- Job: one of two columns in the hanger of a vacuum glass lifter. It also stores vacuum for one circuit: at least 0.9 litre, at up to -0.8 bar.
- Datum: the column's lower end, on a closing plate. A second plate closes the top.
- Inner face: a crosspiece, its top edge 514 mm up, and a stiffening plate from 390 to 440 mm up.
- Outer face: four bosses for a side plate, from 71 to 404 mm up.
- Front face: a tilt-drive bracket from 65 to 217 mm up.
- Air ports: one in front and one on the outer side, both 36 mm up.
- Column centres are 208 mm apart, and a 152 mm wide cradle swings partly between them, so each column may be at most 54 mm wide.
- Load: 4.8 kN of tension, with up to 0.8 kN·m of fore-and-aft bending at the bracket.
- Used outdoors. One design should serve left and right.
- 80 a year.

The column has to be beam and tank at once, so a closed square tube does both jobs. I take 50.8 mm square S355 with 3 mm walls, sawn to 517 mm. Inside it is 44.8 mm square, which gives 1.03 litres.

Bending decides the strength. The section modulus is about 8,100 mm³ with the rounded corners counted, so 0.8 kN·m gives about 100 MPa. The 4.8 kN of tension adds under 10 MPa. The width leaves the cradle its room.

Two 10 mm holes let the air through, 36 mm from the lower end, on two neighbouring faces. A quarter turn of the same piece puts them in front and outside on either side of the hanger, so one drill jig and one drawing are enough. The tube has no other holes that could leak.

The model, in CadQuery:

```python
"""Upright."""

import cadquery as cq

MEDIUM = 6.35
SOCKET = 50.8
SOCKET_R = 6
UPRIGHT_WALL = 3
UPRIGHT_TOP = 683
LEG_TOP = 160
UPRIGHT_BOTTOM = LEG_TOP + MEDIUM
PORT_H = 202

w = SOCKET
h = SOCKET
wall = UPRIGHT_WALL
r = SOCKET_R
length = UPRIGHT_TOP - UPRIGHT_BOTTOM
port_z = PORT_H - UPRIGHT_BOTTOM

bore = (
    cq.Workplane("XY")
    .rect(w - 2 * wall, h - 2 * wall)
    .extrude(length)
    .edges("|Z")
    .fillet(r - wall)
)
port_x = cq.Workplane("YZ", origin=(w / 2, 0, port_z)).circle(10 / 2).extrude(-6)
port_y = cq.Workplane("XZ", origin=(0, h / 2, port_z)).circle(10 / 2).extrude(6)

result = (
    cq.Workplane("XY")
    .rect(w, h)
    .extrude(length)
    .edges("|Z")
    .fillet(r)
    .cut(bore)
    .cut(port_x)
    .cut(port_y)
)
```
